- Job: one of two side members that join the elbow housing of a prosthetic arm to the rotator housing near the shoulder. 50 a year.
- Datum: middle of the elbow axis. u runs toward the shoulder, y outward, z toward the palm side.
- Elbow housing: flat side at y = 13.5 mm, M3 threads at (u, z) = (31, −7), (24, −34), (8, −34).
- A 12 mm axle turns through this side in a bearing of 21 mm outside diameter, which must not walk out. A ring encoder 26 mm across sits on the member's outer face.
- A ball cover of 21 mm radius surrounds the joint. Its opening ends at y = 17.6.
- The upper arm's axis leaves the datum 6° outward. The rotator housing's side lies 19.5 mm off that axis, with M3 threads at 139 and 150 mm along it, z = ±8.
- The battery cradle's side lies in the same plane, with screw holes at 128 mm, z = −5, and 66 mm, z = −17. The pack is 37.2 mm wide.
- Load: half of 14 N m at the elbow, rising to half of 20 N m at the rotator.

The two housings' sides lie in different planes, 6° apart, and the battery must fit between the members. One sheet with two bends joins them, with no bracket or joint. I use 2.5 mm 5052-H32, which bends well, with a 6.5 mm inside radius. It is laser-cut, bent and anodised black.

The plate stays flat against the elbow housing until it has left the ball. Its outer face there is at 16 mm, inside the 17.6 mm opening. Then it steps out to the 19.5 mm plane, which leaves 39 mm between the members for the 37.2 mm pack.

An 18 mm hole passes the axle and covers the rim of the 21 mm bearing by 1.5 mm all round, so the plate also keeps the bearing in.

The load bends the sheet on edge. At its narrowest, 16 mm square across its slope and about 79 mm from the elbow, 8.7 N m / (2.5 × 16² / 6 mm³) gives 82 MPa. 5052-H32 yields near 190.

The step stands at 41° to the elbow housing's side, so there the load also twists the sheet. A full half would twist it with 8 N m × sin 41° = 5.3 N m, and 5.3 N m / (0.31 × 20 × 2.5² mm³) gives 137 MPa of shear, over the 110 or so at which it yields. So as drawn this member can't carry its half, and the sheet must change to 6061-T6 of the same thickness, which takes these bends at 6.5 mm too. It yields near 275 MPa, and the twist together with the 36 MPa of bending in the step comes to √(36² + 3 × 137²) = 240 MPa. In 5052-H32 the arm leans on the other member, which has the same outline and a single 6° bend: the step is soft in twist, so that one takes most of the load. Even all of it, 17.3 N m at the narrowest place, would bend that one at 162 MPa. All nine screw holes are 3.4 mm.

The part in CadQuery (millimetres):

```python
"""Outer spar. The origin is the middle of the elbow axis; X runs toward the hand, so the brief's u is -x."""

import math
import cadquery as cq

CARRYING_ANGLE = 6
CLEARANCE = {1.6: 1.8, 2: 2.4, 2.2: 2.5, 2.5: 2.9, 2.9: 3.3, 3: 3.4, 4: 4.5, 5: 5.5}
BEARINGS = {"6801": (12, 21, 5), "6803": (17, 26, 5), "608": (8, 22, 7), "696": (6, 15, 5), "684": (4, 9, 4)}
SIDE_T = 2.5
BEND_R = 6.5
BEND_K = 0.43
Z = cq.Vector(0, 0, 1)


def bends_of(plan, t):
    """Each bend as (start in the flat, allowance, angle, inner radius or outer radius on the plan line, point and heading where it starts, point and heading where it ends); the metal lies to the right of the run."""
    points = [cq.Vector(*p) for p in plan]
    out, s, at = [], 0, points[0]
    for a, b, c in zip(points, points[1:], points[2:]):
        u, v = (b - a).normalized(), (c - b).normalized()
        angle = math.degrees(math.atan2(u.cross(v).z, u.dot(v)))
        radius = BEND_R + (t if angle < 0 else 0)
        cut = radius * math.tan(math.radians(abs(angle)) / 2)
        s += (b - at).Length - cut
        allowance = math.radians(abs(angle)) * (BEND_R + BEND_K * t)
        at = b + v * cut
        out.append((s, allowance, angle, radius, b - u * cut, u, at, v))
        s += allowance
    return out


def legs_of(plan, t):
    """Each straight leg as (from, to in the flat, the plane that the flat lies in there)."""
    at = cq.Vector(*plan[0])
    u = (cq.Vector(*plan[1]) - at).normalized()
    legs, s0, s = [], -1000, 0
    for start, allowance, _, _, _, _, end, heading in bends_of(plan, t):
        legs.append((s0, start, cq.Plane(at - u * s, u, u.cross(Z))))
        s0 = s = start + allowance
        at, u = end, heading
    legs.append((s0, 1000, cq.Plane(at - u * s, u, u.cross(Z))))
    return legs


def along_flat(plan, t, point):
    """Where a point of the last leg lies in the flat."""
    return legs_of(plan, t)[-1][2].toLocalCoords(cq.Vector(*point)).x


SPAR_Y = 19.5
SPAR_TOP_SCREWS = [(x, z) for x in (-150, -139) for z in (8, -8)]
AXLE_OD = BEARINGS["6801"][1]
CASE_HALF = 13.5
CASE_BOSS_R = 14
CASE_TOP = -2
SPAR_LOW_SCREWS = [(-31, -7), (-24, -34), (-8, -34)]
CARRY_SIN, CARRY_COS = math.sin(math.radians(CARRYING_ANGLE)), math.cos(math.radians(CARRYING_ANGLE))
in_housing = lambda x, y: (x * CARRY_COS + y * CARRY_SIN, y * CARRY_COS - x * CARRY_SIN)
SPAR_END = -155
SPAR_PLAN = [(0, CASE_HALF), (-42, CASE_HALF), in_housing(-58, SPAR_Y), in_housing(SPAR_END, SPAR_Y)]
CRADLE_SCREWS = [(-128, -5), (-66, -17)]


def spar_flat():
    s = lambda x: along_flat(SPAR_PLAN, SIDE_T, in_housing(x, SPAR_Y))
    outline = [(3, -38), (29, -38), (37, -22), (72, -22), (84, -13), (s(SPAR_END), -13), (s(SPAR_END), 12), (100, 12), (70, CASE_TOP), (0, CASE_TOP), (-6, -10)]
    screws = [(-x, z) for x, z in SPAR_LOW_SCREWS] + [(s(x), z) for x, z in SPAR_TOP_SCREWS + CRADLE_SCREWS]
    return (
        cq.Workplane("XY")
        .polyline(outline).close().extrude(SIDE_T)
        .edges("|Z").fillet(3)
        .union(cq.Workplane("XY").circle(CASE_BOSS_R).extrude(SIDE_T))
        .cut(cq.Workplane("XY").circle(AXLE_OD / 2 - 1.5).extrude(SIDE_T))
        .cut(cq.Workplane("XY").pushPoints(screws).circle(CLEARANCE[3] / 2).extrude(SIDE_T))
    )


flat = spar_flat()
plan = SPAR_PLAN
t = SIDE_T


def flat_between(s0, s1):
    """The piece of the flat from s0 to s1."""
    return flat.intersect(cq.Workplane("XY").box(s1 - s0, 198, t, centered=False).translate((s0, -99, 0)))


plate = cq.Workplane("XY")
for s0, s1, plane in legs_of(plan, t):
    leg = flat_between(s0, s1).val().moved(cq.Location(plane))
    plate = plate.union(cq.Workplane(obj=leg))

for start, allowance, angle, radius, point, u, _, _ in bends_of(plan, t):
    span = flat_between(start, start + allowance).val().BoundingBox()
    across = u.cross(Z)
    centre = -math.copysign(radius, angle)
    bend = (
        cq.Workplane(cq.Plane(point, across, across.cross(Z)))
        .moveTo(0, span.ymin)
        .rect(t, span.ymax - span.ymin, centered=False)
        .revolve(abs(angle), (centre, 0, 0), (centre, math.copysign(1, angle), 0))
    )
    plate = plate.union(bend)

result = plate
```
